- 960 a year are needed of this loose disc, which rests on a tablet in a glass tube and sinks as the tablet dissolves. A coil below senses a copper ring in it.
- USP <701> fixes the body: 20.7 mm across, 9.5 high; five 2 mm holes, one central and four on a 6 mm radius; four edge notches between them, 9.4 wide and 2.6 deep at the top, 1.6 by 1.6 at the bottom. Specific gravity 1.18 to 1.20, complete.
- Datum: the disc's underside.
- Ring: a closed loop of copper, 0.4 wide and 0.25 thick. It follows the square through the four outer holes' centres, 2.05 to 2.45 mm outside it.
- The ring lies at z = 7, alike in every disc, and is sealed in with resin of 0.70 g/cm³.
- Dilute acid, 37 °C; the tablet must stay visible.

Specific gravity chooses the material: acrylic is 1.18 to 1.19 and clear. With 960 a year and tapered notches that are slow to mill, a small mould pays.

The mould parts at the underside. The body's draft of 0.6° changes its diameter by ±0.1 mm from the nominal size, and the standard allows it ±0.15 mm. The holes are allowed only ±0.1 mm, so 0.6° would leave them nothing for the scatter of moulding. Their draft is therefore 0.3°, which takes ±0.05 mm and leaves as much. The core's pins are polished lengthwise, so that the disc leaves them at so small a draft. The body narrows upward to leave the cavity, and the holes narrow upward to leave the core's pins. The notches already widen towards the top.

The ring gets a groove in the top face, 0.5 mm wide at its floor and 2.5 mm deep. Its floor sets the ring at z = 7 and its inner wall centres it. About 1 mm of acrylic remains towards holes and notches. Between parallel walls, the mould's thin rib would grip the disc in the cavity. Each wall therefore has a draft of 0.6° too, and the groove opens to 0.55 mm at the top.

Copper would make the disc heavy, and the light filling offsets most of that. Ring and resin weigh about 84 mg where 75 mg of acrylic would be. On a 3.1 g disc that adds 0.003 to the specific gravity, so it stays below 1.20.

CAD program (CadQuery, mm):

```python
"""Disc. The pharmacopoeia's disc, with a groove in its top for the copper ring."""

import math
import cadquery as cq

DISC_D, DISC_H, DISC_HOLE, DISC_R, DISC_DRAFT, HOLE_DRAFT = 20.7, 9.5, 2, 6, 0.6, 0.3  # USP <701>
NOTCH_TOP, NOTCH_BOTTOM = (9.4, 2.6), (1.6, 1.6)  # width and depth
RING_GROOVE, RING_DEEP = (2, 2.5), 2.5  # measured at its floor; its inner wall centres the ring, its floor sets the height
RING_Z = DISC_H - RING_DEEP


def around(r, angles, x=0, y=0):
    return [(x + r * math.cos(math.radians(a)), y + r * math.sin(math.radians(a))) for a in angles]


DISC_HOLES = [(0, 0)] + around(DISC_R, range(0, 360, 90))


def ring_groove(inner, outer):
    """The groove's room, outside the disc's holes and inside its notches; both walls lean apart towards the top."""
    side = DISC_R * math.sqrt(2)

    def rounded(r, z):
        square = cq.Sketch().rect(side + 2 * r, side + 2 * r, angle=45).vertices().fillet(r)
        return square.moved(cq.Location(cq.Vector(0, 0, z)))

    def block(wall, lean):
        return cq.Workplane("XY").placeSketch(rounded(wall, RING_Z), rounded(wall + lean, DISC_H)).loft(ruled=True)

    return block(outer, GROOVE_LEAN).cut(block(inner, -GROOVE_LEAN))


# what the draft adds to each diameter at the underside and takes off at the top; on the holes, half of the standard's 0.1
DISC_LEAN = DISC_H * math.tan(math.radians(DISC_DRAFT))
HOLE_LEAN = DISC_H * math.tan(math.radians(HOLE_DRAFT))
GROOVE_LEAN = RING_DEEP * math.tan(math.radians(DISC_DRAFT))  # of each wall of the groove, from its floor to the top

disc = cq.Workplane("XY").circle((DISC_D + DISC_LEAN) / 2).extrude(DISC_H, taper=DISC_DRAFT)
holes = (
    cq.Workplane("XY")
    .pushPoints(DISC_HOLES)
    .circle((DISC_HOLE + HOLE_LEAN) / 2)
    .extrude(DISC_H, taper=HOLE_DRAFT)
)
disc = disc.cut(holes)

notch = (
    cq.Workplane("XY")
    .moveTo(DISC_D / 2 - NOTCH_BOTTOM[1] + 2, 0)
    .rect(4, NOTCH_BOTTOM[0])
    .workplane(offset=DISC_H)
    .moveTo(DISC_D / 2 - NOTCH_TOP[1] + 2, 0)
    .rect(4, NOTCH_TOP[0])
    .loft(ruled=True)
)
for angle in range(45, 360, 90):
    disc = disc.cut(notch.rotate((0, 0, 0), (0, 0, 1), angle))

result = disc.cut(ring_groove(*RING_GROOVE))
```
